Our drone's centre frame is two level plates, each 2 mm thick, with 40 mm between their inner faces. We need an upright part that stands between them, keeps them apart and stops them sliding along each other.

Both plates have the same pair of slots for it, 18.4 long and 2.25 wide with round ends, centred 40 mm either side of the part's middle. Nothing may stand proud of the plates' outer faces. Neighbouring blocks leave 80 mm of length each side of the middle.

Screwed joints nearby take most of the load. Still, size it as if it alone took the full thrust of one rotor arm, 44 N m between the plates: 1,050 N along its length. It sits in damp air and some oil mist. Every gram counts. We need 600 a year.

The part is flat and its load lies in its own plane, so I laser-cut it from 2 mm 7075 sheet, which fits the 2.25 slots, and anodise it against the damp.

The body is 144 by 40 mm, so the plates rest on its long edges. Two tabs on each edge, 16.8 wide, enter the slots. Overall height is 43.6 against 44 over the plates, which leaves each tab 0.2 below the surface.

The tabs are wider than the slots' straight part of 16.15, because tabs 16 wide are too loose along the slots. Their corners meet the round ends only after 0.59 mm, so from mid-position the plates can slide 1.2 mm either way before the web holds them. With tabs 16.8 wide the slots are still 2.15 wide where the corners sit, so they go in, and the slide falls to 0.4 mm.

To save mass I cut three round-ended windows, 38 by 26, at a pitch of 46. They leave uprights 8 wide between them and 7 at the ends. Together these have 30 × 2 = 60 mm², so 1,050 N is about 18 MPa of mean shear. The round ends widen each upright toward its roots, where it bends most.

The part in FreeCAD (millimetres):

```python
"""Side web, drawn lying flat: its height runs along y, from the middle, and its thickness along z."""

import FreeCAD as App
import Part
from FreeCAD import Vector

PLATE, DECK = 2, 20  # thickness; from the web's middle to each plate's inner face
TOP = DECK + PLATE
WEB_L, WEB_TAB, WEB_TAB_X = 144, 16.8, 40  # the tabs' corners reach into the slots' round ends


def centred_box(x, length, width):
    return Part.makeBox(length, width, PLATE, Vector(x - length / 2, -width / 2, 0))


def slot(x, length, width):
    r = width / 2
    c = length / 2 - r
    edges = [
        Part.LineSegment(Vector(x - c, -r, 0), Vector(x + c, -r, 0)).toShape(),
        Part.Arc(Vector(x + c, -r, 0), Vector(x + c + r, 0, 0), Vector(x + c, r, 0)).toShape(),
        Part.LineSegment(Vector(x + c, r, 0), Vector(x - c, r, 0)).toShape(),
        Part.Arc(Vector(x - c, r, 0), Vector(x - c - r, 0, 0), Vector(x - c, -r, 0)).toShape(),
    ]
    return Part.Face(Part.Wire(edges)).extrude(Vector(0, 0, PLATE))


web = centred_box(0, WEB_L, 2 * DECK)
tabs = [centred_box(x, WEB_TAB, 2 * TOP - 0.4) for x in (-WEB_TAB_X, WEB_TAB_X)]
part = web.multiFuse(tabs).removeSplitter()
for x in (-46, 0, 46):
    part = part.cut(slot(x, 38, 26))

result = part
Part.show(result)
```
